The last link of a water-sampling arm is a carbon tube, 10 mm outside, that swings on a free hinge. Design the piece that joins tube and hinge.

The origin is on the hinge's axis, with x along the tube, whose end is at x = 12 mm. The hinge is a fixed brass sleeve, 5 mm in diameter, between two cheeks 10 mm apart. A collar lies above the hinge, its underside 6.5 mm from the axis and reaching 9 mm to each side.

The link swings through 135 degrees. At the upper end it must come to rest against a second 5 mm sleeve, whose centre is then at x = 14, 9.5 mm above the tube's axis. Both sleeves stand between the same cheeks, whose ends are rounded at 5 mm from the hinge's axis and 3.75 mm from the second sleeve's.

If the pump snags, the stalled winch can push the link into the hinge with 120 N. The joint works under water. Three a year.

The stop sets the main diameter: the second sleeve's surface is 9.5 − 2.5 = 7 mm from the tube's axis, so the body is 14 mm across where it touches. A round body round a round tube is quickest to turn from 6061 bar. It is anodised against the water.

The tube is bonded into a 10.2 mm bore, 16 mm deep, with a 1.9 mm wall. At 120 N the glue sees 120 / (π × 10 × 16) = 0.24 MPa.

Toward the hinge the body necks down to 11 mm, and its tail is bevelled. The farthest point of the tail is then 6.1 mm from the axis, and passes the collar with 0.4 mm to spare. Two milled flats leave 9.4 mm between the cheeks, 0.3 mm free on each side. They run to x = 8, past the cheeks' 5 mm. At the stop the cheeks come down to 9.5 − 3.75 = 5.75 mm from the tube's axis, where the round body is only 2 × √(7² − 5.75²) = 8 mm wide, and so goes between them. The cross hole is 5.2 mm, so the link drops by its own weight. The pressure on the sleeve is 120 / (5 × 9.4) = 2.6 MPa at most.

CAD program (CadQuery, mm):

```python
"""Wrist socket. Origin on the wrist's axis; link 3 is bonded in along +x."""

import cadquery as cq

LINK3_D = 10
BUSH_D = 5
SOCKET_W, SOCKET_EYE, SOCKET_D, SOCKET_TAIL, SOCKET_NECK, SOCKET_L, SOCKET_PLAY = 9.4, 11, 14, 4.6, 8, 28, 0.2

SOCKET_PROFILE = [(-SOCKET_TAIL, SOCKET_EYE / 2 - 2), (2 - SOCKET_TAIL, SOCKET_EYE / 2), (SOCKET_NECK, SOCKET_EYE / 2), (SOCKET_NECK + 3, SOCKET_D / 2), (SOCKET_L, SOCKET_D / 2)]

socket = (
    cq.Workplane("XY")
    .polyline([(-SOCKET_TAIL, 0), *SOCKET_PROFILE, (SOCKET_L, 0)])
    .close()
    .revolve(360, (0, 0), (1, 0))
)

# flats for the cheeks
flats = (
    cq.Workplane("XY")
    .pushPoints([(-SOCKET_TAIL, s * (SOCKET_W / 2 + 1)) for s in (1, -1)])
    .box(SOCKET_NECK + SOCKET_TAIL, 2, SOCKET_EYE, centered=(False, True, True))
)

bush_hole = cq.Workplane("XZ").circle((BUSH_D + SOCKET_PLAY) / 2).extrude(SOCKET_W / 2, both=True)

d = LINK3_D + 0.2
bottom = SOCKET_NECK + 4
link_hole = (
    cq.Workplane("XY")
    .moveTo(SOCKET_L, 0)
    .lineTo(SOCKET_L, d / 2)
    .lineTo(bottom, d / 2)
    .lineTo(bottom - 0.3 * d, 0)  # the drill's point
    .close()
    .revolve(360, (0, 0), (1, 0))
)

result = socket.cut(flats).cut(bush_hole).cut(link_hole)
```
